Four identical wheels carry the rubber tracks of a pool cleaner; two are driven, and each also turns a brush. We need 240,000 a year. Depths run outward from the side frame's inner face, in mm.
- Track: from 16 to 63 deep, inner radius 64.6 on the wheel. Its inner teeth reach radius 61.4 between depths 17 and 54.4, 42 to a turn, 5.4 wide at the root and 3.8 at the tip. It pulls with 150 N.
- Pinions, module 1.5, 20°, from 3.6 to 14.6 deep: 17 teeth at 44.25 from the axle, 24 teeth at 39. Both must turn the same way as the wheel.
- Drive: 4.8 N m rated, 9 peak, 25 rpm.
- Frame plate's face at depth 3, with a rim from radius 62.1 to 64.5 up to depth 14; axle foot, 36.6 across, to depth 10.
- Bearing sleeve: 25 outside, from 12.5 to 54 deep, keyed 3 wide and 1.1 high.
- A snap-on hubcap covers the outer end from depth 55. Between its 24 ribs it is open from radius 52 to 56.
- Sandy, chlorinated water; must drain.

Pinions that turn the same way as the wheel need an internal gear, so the wheel carries a ring of 76 teeth: (76 - 17) x 1.5 / 2 = 44.25 and (76 - 24) x 1.5 / 2 = 39. At 9 N m its teeth carry 9 / 0.057 = 158 N.

Gear, track teeth and hub come in one acetal moulding, which runs wet without grease and suits 240,000 a year. The ring gear starts at depth 4.5, 1.5 mm clear of the frame. The web starts at 17, which leaves 2.4 mm to the pinions' ends if the track's pull tilts the wheel.

The drum has 42 teeth, and a low flange at its inner end stops the track's teeth from walking inward. A bead in the bore holds the hubcap. The 2.5 mm web has six ribs, and six 22 mm holes let water and sand through. They reach only to radius 47, and the drum's bore lies at about 58, so the lowest 11 mm drains through the hubcap's gaps instead, all but the last 2 mm or so below them. The hub wall is about 2.5 mm round the sleeve. Gating on the ring gear's end face keeps the stub off running surfaces.

The model, in CadQuery:

```python
"""Wheel."""

import math
import cadquery as cq

WALL = 2.5
COVE = 1.2
DRAFT = 1
WHEEL_TEETH = 42
DRUM_FROM, DRUM_TO, DRUM_R, DRUM_ROOT_R, DRUM_BORE_R = 16.5, 55, 64.5, 61.5, 59
WEB_FROM, HUB_FROM, HUB_TO, HUB_D = 17, 12.5, 54, 30  # the web stays clear of the pinions when the track's pull tilts the wheel
BUSH_D = 25
GUARD_TO = 14
MODULE, PRESSURE_ANGLE, BACKLASH = 1.5, 20, 0.3
RING_TEETH = 76
GEAR_FROM = 3.6


def cos(a):
    return math.cos(math.radians(a))


def sin(a):
    return math.sin(math.radians(a))


def tan(a):
    return math.tan(math.radians(a))


def ruled(*outlines):
    """A drafted solid through outlines."""
    return cq.Workplane(obj=cq.Solid.makeLoft(list(outlines), True))


def turned(profile):
    """A ring or disc about z from the corners (r, z) of its section."""
    return cq.Workplane("XZ").polyline(profile).close().revolve(360, (0, 0, 0), (0, 1, 0))


def gear_outline(teeth, z, grow=0.0, tip=1.0, root=1.25, thin=BACKLASH / 2):
    """Involute teeth, the first on +x; grow moves every flank outward, for draft."""
    pitch = MODULE * teeth / 2
    base, top, foot = pitch * cos(PRESSURE_ANGLE), pitch + tip * MODULE + grow, pitch - root * MODULE + grow

    def involute(r):
        a = math.acos(min(base / r, 1))
        return math.tan(a) - a

    def flank(r, k, side):
        half = (math.pi * MODULE / 2 - thin + 2 * grow / cos(PRESSURE_ANGLE)) / (2 * pitch) + involute(pitch) - involute(r)
        a = 2 * math.pi * k / teeth + side * half
        return cq.Vector(r * math.cos(a), r * math.sin(a), z)

    radii, edges = (foot, pitch, top), []
    for k in range(teeth):
        edges += [
            cq.Edge.makeThreePointArc(*(flank(r, k, -1) for r in radii)),
            cq.Edge.makeLine(flank(top, k, -1), flank(top, k, 1)),
            cq.Edge.makeThreePointArc(*(flank(r, k, 1) for r in radii[::-1])),
            cq.Edge.makeLine(flank(foot, k, 1), flank(foot, (k + 1) % teeth, -1)),
        ]
    return cq.Wire.assembleEdges(edges)


def drum_outline(z, less):
    """The wheel's teeth for the track; a tooth stands on +y."""
    corners = [(r - less, 90 + 360 * k / WHEEL_TEETH + math.degrees(side * (half - less) / r)) for k in range(WHEEL_TEETH)
               for r, half, side in ((DRUM_ROOT_R, 2.1, -1), (DRUM_R - 0.1, 1.6, -1), (DRUM_R - 0.1, 1.6, 1), (DRUM_ROOT_R, 2.1, 1))]
    return cq.Wire.makePolygon([cq.Vector(r * cos(a), r * sin(a), z) for r, a in corners], close=True)


web = WEB_FROM + WALL

wheel = ruled(drum_outline(DRUM_FROM, 0), drum_outline(DRUM_TO, 0.45))
wheel = wheel.union(turned([
    (0, GEAR_FROM + 0.9), (DRUM_ROOT_R - 0.4, GEAR_FROM + 0.9), (DRUM_ROOT_R - 0.2, GUARD_TO + 0.7),
    (DRUM_R - 0.3, GUARD_TO + 0.7), (DRUM_R - 0.2, DRUM_FROM), (0, DRUM_FROM),
]))  # with the track's inner flange
wheel = wheel.cut(ruled(
    gear_outline(RING_TEETH, GEAR_FROM + 0.9, 0.05, 1.2, 0.85, -BACKLASH / 2),
    gear_outline(RING_TEETH, WEB_FROM, -0.07, 1.2, 0.85, -BACKLASH / 2),
))
# the bore has a bead that holds the hubcap
wheel = wheel.cut(turned([
    (0, web), (DRUM_BORE_R - 0.8, web), (DRUM_BORE_R - 0.3, DRUM_TO - 4), (DRUM_BORE_R - 0.8, DRUM_TO - 4),
    (DRUM_BORE_R - 0.8, DRUM_TO - 2.5), (DRUM_BORE_R - 0.2, DRUM_TO), (0, DRUM_TO),
]))
hub_r = HUB_D / 2
wheel = wheel.union(turned([
    (0, HUB_FROM), (hub_r + 0.2 - (WEB_FROM - HUB_FROM) * tan(0.6), HUB_FROM), (hub_r + 0.2, WEB_FROM),
    (hub_r, web), (hub_r - (HUB_TO - web) * tan(0.6), HUB_TO), (0, HUB_TO),
]))

# the inside corners (r, z) at the hub, the bore and the flange
coves = [(hub_r + 0.2, WEB_FROM), (hub_r, web), (DRUM_BORE_R - 0.8, web), (DRUM_ROOT_R - 0.2, GUARD_TO + 0.7)]
wheel = (
    wheel.edges("%CIRCLE")
    .filter(lambda e: any(abs(e.radius() - r) < 0.05 and abs(e.Center().z - z) < 0.05 for r, z in coves))
    .fillet(COVE)
)

rib_from, rib_to = hub_r - 1, DRUM_BORE_R + 0.3
wheel = wheel.union(
    cq.Workplane("XY", origin=(0, 0, web))
    .polarArray((rib_from + rib_to) / 2, 0, 360, 6)
    .rect(rib_to - rib_from, 1.8)
    .extrude(12, taper=DRAFT)
)
# the water drains through the web
wheel = wheel.cut(
    cq.Workplane("XY", origin=(0, 0, WEB_FROM)).polarArray(36, 30, 360, 6).circle(11).extrude(WALL)
)

# the bush's bore and the slot for its key
wheel = wheel.cut(turned([
    (0, HUB_FROM), (BUSH_D / 2, HUB_FROM), (BUSH_D / 2 - (HUB_TO - HUB_FROM) * tan(0.5), HUB_TO), (0, HUB_TO),
]))
key_from, key_to = -BUSH_D / 2 - 1.2, 1 - BUSH_D / 2
wheel = wheel.cut(
    cq.Workplane("XY", origin=((key_from + key_to) / 2, 0, HUB_FROM))
    .rect(key_to - key_from, 3.2)
    .extrude(10.1, taper=DRAFT)
)

result = wheel
```
